In a small balancing robot, this part hangs a gearmotor from a 3 mm deck; take as datum the line where the deck's underside meets the plane of the gearbox's inner face, midway across the gearbox. The deck ends 1.2 mm inboard of that plane and has M3 holes 7.2 mm inboard at ±8 mm and 15.2 mm inboard on the centre line, while the gearbox has M3 through holes 9.5 mm down at ±8.75 mm, a locating peg 4 mm across and 1.8 mm high that sits 7.5 to 9.5 mm below those holes depending on its make, and a free shaft end that sticks out inboard from 26.8 mm down. We need 2,000 a year for indoor use by pupils, each taking 3 N upward from a wheel 36.8 mm outboard of the gearbox face and 0.08 N m of motor torque.

Two faces at right angles call for an angle, and one bend in laser-cut 1.5 mm S355 makes it without tooling. Powder coat protects the steel.

The wheel bends the leg with 3 × 37.6 = 113 N mm. At the gearbox screws, 25 mm of width less two 3.4 mm holes leaves 18.2 mm, so the stress is 17 MPa against a yield of 355 MPa. The motor's torque adds only 0.08 / 0.0175 = 4.6 N at each screw.

The 22 mm leg ends 4.8 mm above the free shaft. A notch 5 mm wide, open at the bottom, reaches up to 15 mm below the deck, so the peg fits at either position, though without play above it at the upper one. Its mouth is rounded by 1 mm.

The foot is 20 mm long, to take the inner screw that resists tilting. Its outer holes begin only 1.7 mm from the bend, where bending would distort them, so they are drilled afterwards. Free corners are rounded to 3 mm for pupils' fingers.

The model, in build123d:

```python
"""Motor bracket. The origin is the outer corner: the foot lies under the deck, the leg against the gearbox."""

from build123d import *

SIDES = (-1, 1)
M3_FREE = 3.4
BRACKET_HOLE_X, BRACKET_HOLE_Y, BRACKET_INNER_X = 59, 8, 51
MOTOR_DECK_Z = 62
TYRE_D = 65
AXLE_Z = TYRE_D / 2
MOUNT_Y, MOUNT_Z = 8.75, 20
PEG_Z = MOUNT_Z - 9.5
GEARBOX_FACE_X = 66.2
BRACKET_T, BRACKET_W, BRACKET_LEG, BRACKET_R = 1.5, 25, 22, 3
BRACKET_FOOT, BEND_R = 20, 2.3
NOTCH_W, NOTCH_Z, NOTCH_LEAD_IN = 5, PEG_Z + 1.5, 1  # open below: it clears the peg of every make of TT case, 7.5 or more from the screws
FOOT_HOLES = [(BRACKET_HOLE_X, -BRACKET_HOLE_Y), (BRACKET_HOLE_X, BRACKET_HOLE_Y), (BRACKET_INNER_X, 0)]


def across(x, turn=0):
    """A plane square to x, with y and z as its own axes; turn swings it about z."""
    return Plane.YZ.rotated((0, 0, turn)).offset(x)


with BuildPart() as bracket:
    with BuildSketch(Plane.XZ) as section:
        with BuildLine():
            Polyline((0, 0), (-BRACKET_FOOT, 0), (-BRACKET_FOOT, -BRACKET_T), (-BRACKET_T, -BRACKET_T), (-BRACKET_T, -BRACKET_LEG), (0, -BRACKET_LEG), close=True)
        make_face()
        fillet(section.vertices().sort_by_distance((-BRACKET_T, -BRACKET_T, 0))[0], BEND_R)
        fillet(section.vertices().sort_by_distance((0, 0, 0))[0], BEND_R + BRACKET_T)
    extrude(amount=BRACKET_W / 2, both=True)
    fillet(bracket.edges().filter_by(Axis.Z).group_by(Axis.X)[0] + bracket.edges().filter_by(Axis.X).group_by(Axis.Z)[0], BRACKET_R)
    with BuildSketch():
        with Locations(*[(x - GEARBOX_FACE_X, y) for x, y in FOOT_HOLES]):
            Circle(M3_FREE / 2)
    extrude(amount=-BRACKET_T, mode=Mode.SUBTRACT)
    with BuildSketch(across(0)):
        with Locations(*[(s * MOUNT_Y, AXLE_Z + MOUNT_Z - MOTOR_DECK_Z) for s in SIDES]):
            Circle(M3_FREE / 2)
        SlotCenterPoint((0, -BRACKET_LEG), (0, AXLE_Z + NOTCH_Z - MOTOR_DECK_Z), NOTCH_W)
    extrude(amount=-BRACKET_T, mode=Mode.SUBTRACT)
    fillet(bracket.edges().filter_by(Axis.X).group_by(Axis.Z)[0].sort_by_distance((0, 0, 0))[:2], NOTCH_LEAD_IN)

result = bracket.part
```
